- The foremost bony plate on a life-size Kentrosaurus figure's neck: narrow, pointed, and ribbed like horn. One stands on each side of the neck, and the same piece should serve both.
- Datum: the surface of the soft foam hide. A steel stem 16 mm across comes out of it, leaning about 20° upward from square, and ends about 57 mm out, measured along the stem.
- No gap may show between plate and hide.
- A hand may pull at the tip with 150 N, in any direction.
- The neck's drive lifts it in every show, so it should be light.
- It may stand up to 170 mm out of the hide.
- Sun, rain and hosing, all year.
- 24 a year.

For 24 a year a mould doesn't pay, so the plate is sintered in PA12 and painted. It is alike on both faces, and so fits left and right.

It stands some 145 mm out of the hide, and its foot is bedded 7 mm deep at its middle; glue closes the joint under the outer face, where the hide slopes away. Nine shallow ribs run up it like the grain of horn.

Inside it has a lower and an upper hollow, with about 4 mm of wall less the depth of the grooves. Between them, from 46 to 77 mm above the foot, it is solid round the stem's end, and so are the last 31 mm of the tip. A sleeve on four 3 mm ribs takes the stem in a 16.6 mm bore, which leaves 0.3 mm all round for glue. The bore is about 65 mm deep, and the stem's end stops the plate at its right height. 150 N at the tip makes 23 N m at the foot, which presses the bore with about 2 MPa, little for PA12.

The upper hollow would trap powder, so an 8 mm passage leads from it into the stem's bore. The stem closes it later.

CAD program (CadQuery, mm):

```python
"""Plate 1. A hollow plate or spike. A sleeve on four ribs takes its stem, and the powder leaves the tip through it.

The origin is the middle of the foot, on the stem's axis and about 7.5 mm under the hide along it; z runs up the stem to the tip."""

import math
import cadquery as cq


def blend(rows, s):
    """The row at station s, on curves through the given rows that never overshoot them."""
    def rate(i, c):
        i = min(max(i, 0), len(rows) - 2)
        return (rows[i + 1][c] - rows[i][c]) / (rows[i + 1][0] - rows[i][0])

    def slope(i, c):
        p, q = rate(i - 1, c), rate(i, c)
        return 2 * p * q / (p + q) if p * q > 0 else 0

    k = min(max(sum(r[0] <= s for r in rows) - 1, 0), len(rows) - 2)
    h = rows[k + 1][0] - rows[k][0]
    t = (s - rows[k][0]) / h
    return [(1 + 2 * t) * (1 - t) ** 2 * rows[k][c] + t * (1 - t) ** 2 * h * slope(k, c)
            + t * t * (3 - 2 * t) * rows[k + 1][c] + t * t * (t - 1) * h * slope(k + 1, c) for c in range(1, len(rows[0]))]


LIGHT_STEM = 16  # for 150 N at the tip, up to 550 from the foot
CHORD, THICK = 84, 40
PLATE_SHAPE = [(-0.3, 0.94, 1.05, 0), (0, 0.94, 1, 0), (0.22, 0.94, 0.9, -0.01), (0.46, 0.96, 0.8, -0.04), (0.6, 0.82, 0.7, -0.01),
               (0.8, 0.48, 0.52, 0.02), (0.94, 0.2, 0.28, 0.01), (1, 0.06, 0.12, 0)]
HORN_WALL, HORN_FLUTES, PLATE_RIBS = 3, 9, 0.035
STEM_PLAY, STEM_SHARE, POWDER_WAY = 0.6, 0.42, 8  # the stem fills this share of a horn's length, and the horn stops on its end
length, slant = 154, -6  # the horn's length, and the slant of its base


def fluted(origin, length, width, depth):
    """A horn's section: an oval with ribs that run up the horn."""
    count = 4 * HORN_FLUTES
    turns = [2 * math.pi * k / count for k in range(count)]
    ribs = [1 + depth * math.cos(HORN_FLUTES * t) for t in turns]
    points = [origin + cq.Vector(length / 2 * r * math.cos(t), width / 2 * r * math.sin(t), 0) for t, r in zip(turns, ribs)]
    return cq.Wire.assembleEdges([cq.Edge.makeSpline(points, periodic=True, parameters=list(range(count + 1)))])


def section(share, wall, depth):
    chord, thick, shift = blend(PLATE_SHAPE, share)
    return fluted(cq.Vector(shift * CHORD, 0, share * length), chord * CHORD - 2 * wall, thick * THICK - 2 * wall, depth)


def hollow(some, least):
    sections = [section(s, HORN_WALL + 1, 0) for s in some for chord, thick, shift in [blend(PLATE_SHAPE, s)]
                if min((chord - 2 * abs(shift)) * CHORD, thick * THICK) > least]
    return cq.Workplane(obj=cq.Solid.makeLoft(sections))


shares = [k / 10 for k in range(-3, 10)] + [0.96, 1]
below = [s for s in shares[1:] if s <= STEM_SHARE]
beyond = [s for s in shares if s > STEM_SHARE]

rib = cq.Workplane("XY").box(2 * CHORD, HORN_WALL, 2 * length)
pockets = (
    hollow(below, LIGHT_STEM + 6 * HORN_WALL)
    .cut(cq.Workplane("XY").cylinder(2 * length, LIGHT_STEM / 2 + HORN_WALL))
    .cut(rib.rotate((0, 0, 0), (0, 0, 1), 45))
    .cut(rib.rotate((0, 0, 0), (0, 0, 1), 135))
)
stem = cq.Workplane("XY").cylinder(2 * round(STEM_SHARE * length), (LIGHT_STEM + STEM_PLAY) / 2)
powder = cq.Workplane("XY").circle(POWDER_WAY / 2).extrude(round(beyond[0] * length) + 2)
under = (
    cq.Workplane("XY")
    .rect(4 * CHORD, 4 * CHORD)
    .extrude(-length)
    .rotate((0, 0, 0), (0, 1, 0), -slant)
)

result = (
    cq.Workplane(obj=cq.Solid.makeLoft([section(s, 0, PLATE_RIBS) for s in shares]))
    .cut(pockets)
    .cut(hollow(beyond, 5 * HORN_WALL))
    .cut(stem)
    .cut(powder)
    .cut(under)
)
```
